Design the hood's rear support, which stands just ahead of the cooling fan on two steel decks. Datum: deck top, centre plane.

The decks begin 270 mm out. Bolted feet stand on them behind the support and are welded to its rear face, centred 294 mm out. The fan is 440 mm across, centred 275 mm up, and blows forward through the support, so its stream must stay free. Hose runs pass there too, up to 530 mm high.

Hood rails are welded on at 315.4 mm out, 340 to 400 high. A lid bar, 50 mm wide, meets the front face in the middle, its lower edge 632 mm up. The lid's underside is at 642 mm over the middle 400 mm.

An air cleaner, 140 mm across and 220 long, bolts to the front face with two M8, at 262 mm to the left, 165 and 255 high. Allow 1 kN on the crown. One per machine, 300 a year.

The fan sets the opening: 450 mm between the legs passes its 440 mm stream, and the underside at 570 mm clears the hoses.

Outside that, the legs can be wide. They run from 225 to 315.4 mm, so they stand on the decks, reach the rails with their outer edges, and are broad enough to take the air cleaner's two 9 mm holes with 37 mm to the inner edge. A narrow leg would have needed an extra bracket for it.

The piece is laser-cut from 6 mm S355 as one flat frame, with no joints at the corners. The crown's top at 634 mm meets the lid bar and stays under the lid. It is 64 mm deep in the middle; 1 kN over a span of about 540 mm gives 135 Nm, or 33 MPa. The inner corners are cut at a slant with 40 mm radii, which stiffens the shoulders without entering the fan's circle.

The part in build123d (millimetres):

```python
"""Rear arch, drawn flat: x runs to the machine's right from the centre plane, y up from the ground. The deck top is at y = 480."""

import math
from build123d import *

def both(value):
    return -value, value


def mirrored(half, axis=0):
    """A symmetric outline from one half; axis is the coordinate that changes sign."""
    return half + [tuple(-v if k == axis else v for k, v in enumerate(c)) for c in reversed(half) if c[axis]]


CLEAR = {3: 3.4, 4: 4.5, 5: 5.5, 6: 6.6, 8: 9, 10: 11, 12: 13.5, 16: 17.5, 20: 22}  # ISO 273 medium
SKIN = 3.6  # wall after forming
FLOOR_Y = 325  # floors of the side recesses
DECK_TOP = 480
ARCH = 6
RAIL_T = 6
RAIL_Y = FLOOR_Y - SKIN - RAIL_T  # inner face of the rails that carry the side panels
CLEANER_AT = (-262, 690)
CLEANER_BOLTS = [(CLEANER_AT[0], CLEANER_AT[1] + dz) for dz in both(45)]
CUT = Mode.SUBTRACT


def ring_of(corners):
    """Each corner with the one before and the one after it."""
    return zip(corners[-1:] + corners[:-1], corners, corners[1:] + corners[:1])


def sense(corners):
    """+1 if the corners run anticlockwise."""
    return math.copysign(1, sum(c[0] * n[1] - n[0] * c[1] for _, c, n in ring_of(corners)))


def outline(corners, plane=Plane.XY):
    """A sketch of straight sides and rounded or chamfered corners."""
    corners, edges, ends = corners[::int(sense(corners))], [], []
    for before, corner, after in ring_of(corners):
        at, r = Vector(*corner[:2]), sum(corner[2:])
        a, b = (Vector(*before[:2]) - at).normalized(), (Vector(*after[:2]) - at).normalized()
        half = math.acos(max(-1, a.dot(b))) / 2
        back = r / math.tan(half) if r > 0 else -r
        ends.append((at + a * back, at + (a + b).normalized() * (r / math.sin(half) - r) if r > 0 else None, at + b * back))
    for _, (start, middle, end), following in ring_of(ends):
        if middle is not None:
            edges.append(Edge.make_three_point_arc(start, middle, end))
        elif (end - start).length > 1e-6:
            edges.append(Edge.make_line(start, end))
        if (following[0] - end).length > 1e-6:
            edges.append(Edge.make_line(end, following[0]))
    return plane * Face(Wire(edges))


def plate(corners, t):
    """A flat plate about z = 0."""
    extrude(outline(corners, Plane.XY.offset(-t / 2)), t)


def holes(places, d, plane=Plane.XY, reach=50):
    with Locations(plane), Locations(*places):
        Cylinder(d / 2, 2 * reach, mode=CUT)


with BuildPart() as part:
    plate(mirrored([(0, 1114), (200, 1110, 60), (RAIL_Y, 1040, 20), (RAIL_Y, DECK_TOP), (225, DECK_TOP), (225, 990, 40), (160, 1050, 40)]), ARCH)
    holes(CLEANER_BOLTS, CLEAR[8])

result = part.part
```
